- Stands between a robot arm's foot and its metal base on a welding cart. No welding current may pass from one to the other.
- Datum: the arm's vertical axis; angles from one foot dowel.
- Foot, above: Ø149 flange, open inside Ø108. Four M8 screws on a 132 mm circle at 45° and every 90°, reaching 12 mm below the flange. Slots for two Ø8 dowels on a 140 mm circle at 0° and 180°.
- Base, below: six M8 threads on an 84 mm circle, from 0° every 60°. Two Ø8 holes on a 110 mm circle at 90° and 270°.
- In the middle of the base, level with its top, is a Ø29.7 cable socket. A plug must reach it from above.
- Loads: up to 200 N m, tilting or twisting.
- Height available: 30 mm. Metal dust and spatter.
- 150 a year.

No fastener may join foot and base, so the plate has two separate sets. Phenolic laminate insulates, stays stiff under screws and can be turned and drilled.

The base's screws go down from counterbores 11 mm deep, inside the foot's open middle. The foot's screws enter threaded bushes pressed in from below, whose flanges pull against a 12 mm land. Tilting loads a screw with up to about 910 N, or 3.4 MPa under a Ø22 flange.

At 25 mm thick, the bushes end 10 mm above the base. The closest metal of the two sets, a bush flange and a washer, is nearly 5 mm apart. The Ø178 rim reaches 14.5 mm beyond the foot, so dust has to bridge some 39 mm of surface.

Twisting goes through dowels. Two holes enter from above and two from below, each 12 mm deep, so neither pair comes through. A 30 mm bore in the middle leaves the cable socket free.

The part in build123d (millimetres):

```python
"""Insulating plate. Keeps the welding current out of the arm: no screw or dowel reaches from the foot to the base."""

import math
from collections import namedtuple
from types import SimpleNamespace as Sizes
from build123d import *

SINK = 0.2
FOOT = Sizes(rim=149, flange=14, flare=66, circle=132, scallop=16, scallop_circle=133, seat=13, dowel=8, dowel_circle=140, bore=108, throat=88, turn=-30)
INSULATOR = Sizes(d=178, thick=25, bore=30, circle=84, sunk=11, washer=2, dowel_circle=110)
BUSH = Sizes(d=12, land=12, length=11.5, flange=22, thick=3, knurl=0.08)  # shorter than its land, so that the screw squeezes the plate
CLEARANCE = {2.5: 2.9, 3: 3.4, 4: 4.5, 5: 5.5, 6: 6.6, 8: 9}
UP, DOWN = (0, 0, 1), (0, 0, -1)
Drilled = namedtuple("Drilled", "at along d depth thread length sink step reamed", defaults=(0, 0, 0, None, False))


def polar(d, angle, z=0):
    return (d / 2 * math.cos(math.radians(angle)), d / 2 * math.sin(math.radians(angle)), z)


def spaced(count):
    return [360 / count * (k + 0.5) for k in range(count)]


def clear(at, along, m, depth, sunk=False, step=None):
    """A screw's clearance hole, countersunk for ISO 10642 or counterbored by step = (diameter, depth)."""
    return Drilled(at, along, CLEARANCE[m], depth, sink=2.24 * m + 2 * SINK if sunk else 0, step=step)


def facing(at, way):
    return Location(Plane(at, z_dir=way))


def outline(corners):
    """A face through (x, y) or (x, y, radius) corners."""
    spots, edges, ends = [Vector(*c[:2]) for c in corners], [], []
    for k, (spot, corner) in enumerate(zip(spots, corners)):
        radius = corner[2] if len(corner) > 2 else 0
        back, ahead = (spots[k - 1] - spot).normalized(), (spots[(k + 1) % len(spots)] - spot).normalized()
        half = math.radians(back.get_angle(ahead)) / 2
        run = radius / math.tan(half) if radius else 0
        ends.append((spot + back * run, spot + (back + ahead).normalized() * (radius / math.sin(half) - radius) if radius else None, spot + ahead * run))
    for k, (start, middle, end) in enumerate(ends):
        if (start - ends[k - 1][2]).length > 1e-6:
            edges.append(Edge.make_line(ends[k - 1][2], start))
        if middle is not None:
            edges.append(Edge.make_three_point_arc(start, middle, end))
    face = Face(Wire(edges))
    return face if face.normal_at().Z > 0 else -face


def chamfered(corners):
    """A turned profile of (r, z) or (r, z, chamfer) corners, as plain points."""
    points = []
    for k, corner in enumerate(corners):
        if len(corner) == 2:
            points.append(corner)
            continue
        for other in (corners[k - 1], corners[(k + 1) % len(corners)]):
            share = corner[2] / math.dist(corner[:2], other[:2])
            points.append((corner[0] + (other[0] - corner[0]) * share, corner[1] + (other[1] - corner[1]) * share))
    return points


def section(corners):
    """The half section of a round piece, to revolve about Z."""
    return Plane.XZ * outline(chamfered(corners))


def drillings(holes):
    """What drills, taps and countersinks take away."""
    tools = []
    for hole in holes:
        r = hole.d / 2
        mouth = [(0, -0.01), (r, -0.01)]
        if hole.thread:
            mouth = [(0, -0.01), (hole.thread / 2, -0.01), (hole.thread / 2, hole.length), (r, hole.length)]
        if hole.sink:
            mouth = [(0, -0.01), (hole.sink / 2 + 0.01, -0.01), (r, hole.sink / 2 - r)]
        if hole.step:
            mouth = [(0, -0.01), (hole.step[0] / 2, -0.01), (hole.step[0] / 2, hole.step[1]), (r, hole.step[1])]
        floor = [(r, hole.depth)] * (mouth[-1][1] < hole.depth) + [(0, hole.depth + 0.6 * r)]
        tools.append(facing(hole.at, hole.along) * Solid.revolve(section(mouth + floor), 360, Axis.Z))
    return tools


FOOT_DOWELS = [polar(FOOT.dowel_circle, a) for a in (0, 180)]
INSULATOR_PROFILE = [(INSULATOR.bore / 2, 0), (INSULATOR.d / 2, 0, 1), (INSULATOR.d / 2, INSULATOR.thick, 1), (INSULATOR.bore / 2, INSULATOR.thick)]
INSULATOR_BOLTS = [clear(polar(INSULATOR.circle, a, INSULATOR.thick), DOWN, 8, INSULATOR.thick + 0.5, step=(25, INSULATOR.sunk)) for a in range(0, 360, 60)]
INSULATOR_BUSHES = [Drilled(polar(FOOT.circle, a), UP, BUSH.d, INSULATOR.thick + 0.5, step=(25, INSULATOR.thick - BUSH.land)) for a in spaced(4)]
INSULATOR_DOWELS = [Drilled((x, y, INSULATOR.thick), DOWN, FOOT.dowel, 12) for x, y, z in FOOT_DOWELS]
CARRIER_DOWEL_ANGLES = (90, 270)
INSULATOR_KEYS = [Drilled(polar(INSULATOR.dowel_circle, a), UP, FOOT.dowel, 12) for a in CARRIER_DOWEL_ANGLES]  # two dowels hand the arm's twisting load on to the base
profile = INSULATOR_PROFILE
holes = INSULATOR_BOLTS + INSULATOR_BUSHES + INSULATOR_DOWELS + INSULATOR_KEYS

with BuildPart() as piece:
    revolve(section(profile), Axis.Z)
    if holes:
        add(drillings(holes), mode=Mode.SUBTRACT)

result = piece.part
```
